Design the chest of a battery toy, 200,000 a year. It closes the body, carries three AA cells (14.5 × 50.5 mm at most) and locks in both arms. Heights y are from the floor, z is forward. The body tub ends at z 28: 76.2 × 65.6, centred at y 61.2, walls 1.6. Its two ST2.2 × 8 screws seat at z 11.5, at x ±31.5, y 59.2. Each arm's stub has a neck, 9.2 mm across and 1.5 wide, at x ±35.2, y 73, z 0, just inside the side wall; a hand may be pulled with 70 N. Moving pins reach z 11, and the motor's clamp z 10.6 at y 47.5. Contacts 0.4 thick and 14.4 high stand at x ±28.5. A door, 59.5 × 47.5 × 1.7, lies flush at z 31.2; its captive 13 mm screw with a 4.5 mm washer is at y 34.3, and two tabs, 12 × 1.5 at x ±14, reach 4 mm past its top. Two pairs of leads pass behind the cells.

One ABS moulding does all three jobs. The cells lie across the chest in one layer, in a bay whose floor is at z 14.8. The door's inner face is at 29.5, so the largest cell has 0.2 mm to spare. The floor is 1.5 mm thick and ends at z 13.3, clear of the moving pins.

The contacts slide into slots from the front, and their tags pass through the floor. Each cell's outline and poles are sunk 0.2 mm into it.

Two forked blades run back along the side walls and straddle the stubs' necks as the chest is closed, so the arms need no fixings of their own. Each is 1.3 mm thick at the stub's axis, with a 9.7 mm slot. A pull on the arm presses the blade against the tub's wall, 0.15 mm away, which backs it.

Small hooks behind the bay hold the cells' leads; windows in the floor let the mould form them without slides. Two ribs stop 0.3 mm short of the motor's clamp and back it in a fall.

The part in FreeCAD (millimetres):

```python
"""Torso front."""

import FreeCAD as App
import Part
from FreeCAD import Vector
from math import cos, radians, tan

LEFT = 1
RIGHT = -1
SIDES = (LEFT, RIGHT)
WALL = 1.6
DRAFT, RIB_DRAFT, PIN_DRAFT = 1, 0.5, 0.6
SEAM = 0.3
INSIDE_R, ROOT_R = 0.8, 0.4  # in the corners between walls, and at the roots of ribs and bosses
LEAD_IN, END_PLAY = 0.3, 0.15
RUN = 0.2
PLAY = 0.1
SCREW_HEAD_H = 1.83
PILOT_D = 1.8
CLEAR_D = 2.4
BOSS_D = 4.4
WELL_WALL = 1.3
BOSS_FLOOR = 1.2
MARK_L = 5
MARK_W = 0.8
TORSO_W, TORSO_H, TORSO_Y, TORSO_D, TORSO_R, TORSO_EDGE = 76.2, 65.6, 61.2, 62.4, 3.8, 1.5
TORSO_SEAM = 28
TORSO_IN = TORSO_D / 2 - WALL
TORSO_SCREWS = [(s * 31.5, 59.2) for s in SIDES]
TORSO_JOINT = 13
SIDE_X = TORSO_W / 2 - TORSO_SEAM * tan(radians(DRAFT))
CELL_PITCH = 14.7
BAY_W, BAY_H, BAY_WALL, BAY_FLOOR, POCKET_W = 60.6, 47.6, 1.5, 14.8, 52.7
BAY_BACK = BAY_FLOOR - BAY_WALL
CONTACT_X = 28.55
CONTACT_W = 10.5
CONTACT_SLOT = 1.4
CONTACT_LAP = 1
TAG_W = 2.6
DOOR_W, DOOR_H, DOOR_T, DOOR_R, DOOR_SCREW_Y, DOOR_EAR_D, DOOR_BOSS_H = 59.6, 47.6, 1.7, 2, 34.3, 7.4, 1.6
DOOR_EAR_SLOPE = 30
DOOR_LEDGE = 1.5
DOOR_TAB_X = 14
DOOR_TAB_W = 12
DOOR_POCKET = 2
DOOR_TAB_L = 4  # stays under the lid when the cells bow the door in a fall
DOOR_Z = TORSO_D / 2 - DOOR_T
DOOR_TOP = TORSO_Y + DOOR_H / 2
DOOR_SCREW_L = 13
WAIST_L = 7.4
DOOR_SEAT = TORSO_D / 2 - SCREW_HEAD_H
RETAINER_D = 4.5
RETAINER_T = 0.8
RETAINER_Z = DOOR_Z - DOOR_BOSS_H - PLAY - RETAINER_T
CELL_MARK, NUB_MARK, SIGN_X, MARK_DEPTH = (40, 10), (1.5, 4), 15, 0.2  # each cell's outline and poles
HOOKS, HOOK_W, HOOK_L, HOOK_GAP, RIB_T = [(0, 78, 0, 4), (16, 81, 90, 2)], 1.2, 3, 1.2, 1.2  # for the leads: x, y, turn, opening
SHOULDER_Y = 73
KEEPER_T, KEEPER_W, KEEPER_SLOT, KEEPER_TIP = 1.3, 15, 9.7, -4.5  # a fork on the torso's front, in the stub's neck
KEEPER_X = SIDE_X - WALL - END_PLAY - KEEPER_T / 2
MODULE = 0.5
LAST_MODULE = 0.8
STAGES = [(8, 24, MODULE), (10, 25, MODULE), (10, 25, MODULE), (10, 28, LAST_MODULE)]  # pinion, wheel, module
SPANS = [(pinion + wheel) * module / 2 for pinion, wheel, module in STAGES]
CRANK_Y = SHOULDER_Y
SECOND_Y = CRANK_Y - SPANS[2]
FIRST_Y = SECOND_Y - SPANS[1]
MOTOR_Y = FIRST_Y - SPANS[0]
MOTOR_L = 25
MOTOR_Z = -16
MOTOR_TAIL_D = 10
MOTOR_RING_D = 14.5
UP = Vector(0, 0, 1)


def joined(pieces):
    """The closed wire through arcs and corner points, with straight lines between them."""
    ends = [(p, p) if isinstance(p, Vector) else (p.valueAt(p.FirstParameter), p.valueAt(p.LastParameter)) for p in pieces]
    edges = []
    for i, piece in enumerate(pieces):
        if not isinstance(piece, Vector):
            edges.append(piece)
        edges.append(Part.makeLine(ends[i][1], ends[(i + 1) % len(ends)][0]))
    return Part.Wire(edges)


def rounded(w, h, r=0, at=(0, 0)):
    """A rectangle's outline, as a function of its height and inset."""
    def outline(z, inset=0):
        pieces = []
        for i, (sx, sy) in enumerate([(1, 1), (-1, 1), (-1, -1), (1, -1)]):
            if r:
                centre = Vector(at[0] + sx * (w / 2 - r), at[1] + sy * (h / 2 - r), z)
                pieces.append(Part.makeCircle(r - inset, centre, UP, 90 * i, 90 * (i + 1)))
            else:
                pieces.append(Vector(at[0] + sx * (w / 2 - inset), at[1] + sy * (h / 2 - inset), z))
        return joined(pieces)
    return outline


def drafted(outline, start, end, angle=DRAFT, edge=0, seam=0):
    """The outline drawn from height start to end, narrowing by the draft; its far edge rounded, its near one chamfered."""
    if angle:
        inset = abs(end - start) * tan(radians(angle))
        prism = Part.makeLoft([outline(start), outline(end, inset)], True, True)
    else:
        prism = Part.Face(outline(start)).extrude(Vector(0, 0, end - start))
    if edge:
        prism = prism.makeFillet(edge, [e for e in prism.Edges if abs(e.CenterOfMass.z - end) < 1e-4])
    if seam:
        prism = prism.makeChamfer(seam, [e for e in prism.Edges if abs(e.CenterOfMass.z - start) < 1e-4])
    return prism


def cone(d_start, d_end, start, end, at):
    return Part.makeCone(d_start / 2, d_end / 2, abs(end - start), Vector(at[0], at[1], start), Vector(0, 0, end - start))


def rod(d, start, end, at):
    return Part.makeCylinder(d / 2, abs(end - start), Vector(at[0], at[1], start), Vector(0, 0, end - start))


def flared(d, length):
    return d + 2 * abs(length) * tan(radians(RIB_DRAFT))


def post(d, root, tip, at):
    """A drafted boss or core pin, d across at its tip."""
    return cone(flared(d, tip - root), d, root, tip, at)


def toward(start, end):
    return 1 if end > start else -1


def bore(d, mouth, floor, at):
    """A cored hole with its lead-in, drafted beyond it."""
    taper = 2 * tan(radians(PIN_DRAFT))
    end = mouth + toward(mouth, floor) * LEAD_IN
    return [cone(d + 2 * LEAD_IN, d, mouth, end, at), cone(d, d - abs(floor - end) * taper, end, floor, at)]


def torso_outline(inset):
    return rounded(TORSO_W - 2 * inset, TORSO_H - 2 * inset, TORSO_R - inset, (0, TORSO_Y))


def door_outline(grow):
    def outline(z, inset=0):
        g = grow - inset
        ear_r = DOOR_EAR_D / 2 + g
        slope = radians(DOOR_EAR_SLOPE)
        x, y = DOOR_W / 2 - DOOR_R, DOOR_H / 2 - DOOR_R
        bottom = TORSO_Y - DOOR_H / 2 - g
        ear_x = (bottom - DOOR_SCREW_Y + ear_r / cos(slope)) / tan(slope)
        return joined([
            Part.makeCircle(DOOR_R + g, Vector(x, TORSO_Y + y, z), UP, 0, 90),
            Part.makeCircle(DOOR_R + g, Vector(-x, TORSO_Y + y, z), UP, 90, 180),
            Part.makeCircle(DOOR_R + g, Vector(-x, TORSO_Y - y, z), UP, 180, 270),
            Vector(-ear_x, bottom, z),
            Part.makeCircle(ear_r, Vector(0, DOOR_SCREW_Y, z), UP, 270 - DOOR_EAR_SLOPE, 270 + DOOR_EAR_SLOPE),
            Vector(ear_x, bottom, z),
            Part.makeCircle(DOOR_R + g, Vector(x, TORSO_Y - y, z), UP, 270, 360),
        ])
    return outline


CONTACTS = [(LEFT, 1, 1), (RIGHT, 0.5, 2), (LEFT, -0.5, 2), (RIGHT, -1, 1)]  # from minus to plus: side, row, cells that it meets
CELLS = [(LEFT, 1), (RIGHT, 0), (LEFT, -1)]  # the side of its minus end, row


def contact_width(cells):
    return CONTACT_W + (cells - 1) * CELL_PITCH


def cell_marks():
    """The outline of an AA cell in each row, with its plus and minus."""
    def sunk(outline):
        return drafted(outline, BAY_FLOOR, BAY_FLOOR - MARK_DEPTH, 0)

    (length, width), (nub_l, nub_w) = CELL_MARK, NUB_MARK
    marks = []
    for side, row in CELLS:
        y = TORSO_Y + row * CELL_PITCH
        outer = sunk(rounded(length, width, 2 * MARK_W, (0, y)))
        marks.append(outer.cut(sunk(rounded(length - 2 * MARK_W, width - 2 * MARK_W, MARK_W, (0, y)))))
        marks.append(sunk(rounded(nub_l, nub_w, at=(-side * (length + nub_l) / 2, y))))
        marks.append(sunk(rounded(MARK_L, MARK_W, at=(side * SIGN_X, y))))
        marks.append(sunk(rounded(MARK_L, MARK_W, at=(-side * SIGN_X, y))))
        marks.append(sunk(rounded(MARK_W, MARK_L, at=(-side * SIGN_X, y))))
    return marks


def keeper():
    """A forked blade that slides down the side wall into the left stub's neck as the torso is closed."""
    blade = drafted(rounded(flared(KEEPER_T, TORSO_IN), flared(KEEPER_W, TORSO_IN), at=(KEEPER_X, 0)), TORSO_IN, KEEPER_TIP, RIB_DRAFT, edge=LEAD_IN)
    r = KEEPER_SLOT / 2
    arc = Part.Arc(Vector(0, r, 0), Vector(0, 0, r), Vector(0, -r, 0)).toShape()
    mouth = Part.makePolygon([Vector(0, -r, 0), Vector(0, -r - 0.6, KEEPER_TIP), Vector(0, r + 0.6, KEEPER_TIP), Vector(0, r, 0)])
    slot = Part.Face(Part.Wire([arc] + mouth.Edges)).extrude(Vector(TORSO_W / 2, 0, 0))
    return blade.cut(slot)


front, ledge, screw_tip = TORSO_D / 2, DOOR_Z - BAY_WALL, DOOR_SEAT - DOOR_SCREW_L
door_screw = (0, DOOR_SCREW_Y)

lid = drafted(torso_outline(0), TORSO_SEAM, front, edge=TORSO_EDGE, seam=SEAM)
lid = lid.fuse(drafted(torso_outline(WALL + PLAY), TORSO_SEAM, TORSO_SEAM - 2))
lid = lid.cut(drafted(torso_outline(WALL + 1.3), TORSO_SEAM - 2, TORSO_IN, edge=INSIDE_R))

# battery bay, with the door's ledge and screw boss
lid = lid.fuse(drafted(door_outline(DOOR_LEDGE), TORSO_IN, ledge))
lid = lid.fuse(drafted(rounded(BAY_W, BAY_H, DOOR_R, (0, TORSO_Y)), ledge, BAY_BACK, RIB_DRAFT, edge=BAY_WALL))
lid = lid.fuse(post(DOOR_EAR_D + 0.6, TORSO_IN, RETAINER_Z - WELL_WALL, door_screw))
lid = lid.fuse(post(BOSS_D, RETAINER_Z, screw_tip - 2, door_screw))
for at in TORSO_SCREWS:
    lid = lid.fuse(post(BOSS_D, TORSO_IN, TORSO_JOINT, at))
lid = lid.removeSplitter()
for at in TORSO_SCREWS:
    lid = lid.cut(bore(PILOT_D, TORSO_JOINT, front - BOSS_FLOOR, at))
lid = lid.cut(drafted(door_outline(PLAY), front, DOOR_Z, 0))
lid = lid.cut(rod(DOOR_EAR_D - 0.2, DOOR_Z, DOOR_Z - DOOR_BOSS_H, door_screw))
lid = lid.cut(rod(RETAINER_D + RUN, DOOR_Z, RETAINER_Z, door_screw))
lid = lid.cut(post(CLEAR_D, RETAINER_Z, DOOR_SEAT - WAIST_L, door_screw))  # the thread comes free in here, before it meets its washer
lid = lid.cut(bore(PILOT_D, DOOR_SEAT - WAIST_L, screw_tip - 0.8, door_screw))
lid = lid.cut(drafted(rounded(POCKET_W, BAY_H - 2 * BAY_WALL, 1, (0, TORSO_Y)), DOOR_Z, BAY_FLOOR, RIB_DRAFT, edge=INSIDE_R))
for row in (-0.5, 0.5):
    lid = lid.fuse(drafted(rounded(POCKET_W - 12, RIB_T, at=(0, TORSO_Y + row * CELL_PITCH)), BAY_FLOOR, BAY_FLOOR + 3.5, RIB_DRAFT))
lid = lid.removeSplitter()
rib_roots = [
    e for e in lid.Edges
    if abs(e.CenterOfMass.z - BAY_FLOOR) < 0.01
    and abs(e.CenterOfMass.x) < POCKET_W / 2 - 5
    and abs(e.CenterOfMass.y - TORSO_Y) < CELL_PITCH / 2 + RIB_T
]
lid = lid.makeFillet(ROOT_R, rib_roots)
lid = lid.cut(cell_marks())

# T-slots for the contacts; their tags pass through the floor
for side, row, cells in CONTACTS:
    x, y = side * (CONTACT_X + 0.2 - CONTACT_SLOT / 2), TORSO_Y + row * CELL_PITCH
    lid = lid.cut(drafted(rounded(CONTACT_SLOT, contact_width(cells) + 0.4, at=(x, y)), DOOR_Z, BAY_FLOOR, RIB_DRAFT))
    lid = lid.cut(drafted(rounded(3, contact_width(cells) - 2 * CONTACT_LAP, at=(x - side * 1.5, y)), DOOR_Z, BAY_FLOOR, RIB_DRAFT))
    lid = lid.cut(drafted(rounded(CONTACT_SLOT - 0.35, TAG_W + 0.3, at=(x, y)), BAY_FLOOR, BAY_BACK, 0))
for s in SIDES:
    w, l = DOOR_TAB_W + 0.4, 2 * (DOOR_TAB_L + 0.7)
    lid = lid.cut(Part.makeBox(w, l, DOOR_POCKET, Vector(s * DOOR_TAB_X - w / 2, DOOR_TOP - l / 2, DOOR_Z - DOOR_POCKET)))
for s in SIDES:
    on = App.Placement(Vector(0, SHOULDER_Y, 0), App.Rotation(UP, 90 * (1 - s)))
    lid = lid.fuse(keeper().transformed(on.toMatrix()))

# hooks that keep the cells' leads off the cranks, and ribs that back the motor when the toy falls on its chest
for x, y, turn, opening in HOOKS:
    on = App.Placement(Vector(x, y, 0), App.Rotation(UP, turn)).toMatrix()
    hook = drafted(rounded(opening + HOOK_W, HOOK_L, at=(HOOK_W / 2, 0)), BAY_BACK, BAY_BACK - HOOK_GAP - HOOK_W, 0)
    lid = lid.fuse(hook.transformed(on))
    # through the bay's floor, so that the mould forms the hooks without a slide
    window = drafted(rounded(opening + 0.2, HOOK_L + 0.4, at=(-0.1, 0)), BAY_FLOOR, BAY_BACK - HOOK_GAP, 0)
    lid = lid.cut(window.transformed(on))
for s in SIDES:
    rib = rounded(RIB_T, 4, at=(s * (MOTOR_RING_D + MOTOR_TAIL_D) / 4, MOTOR_Y))
    lid = lid.fuse(drafted(rib, BAY_BACK, MOTOR_Z + MOTOR_L + WALL + 2 * END_PLAY, RIB_DRAFT))

result = lid.removeSplitter()
Part.show(result)
```
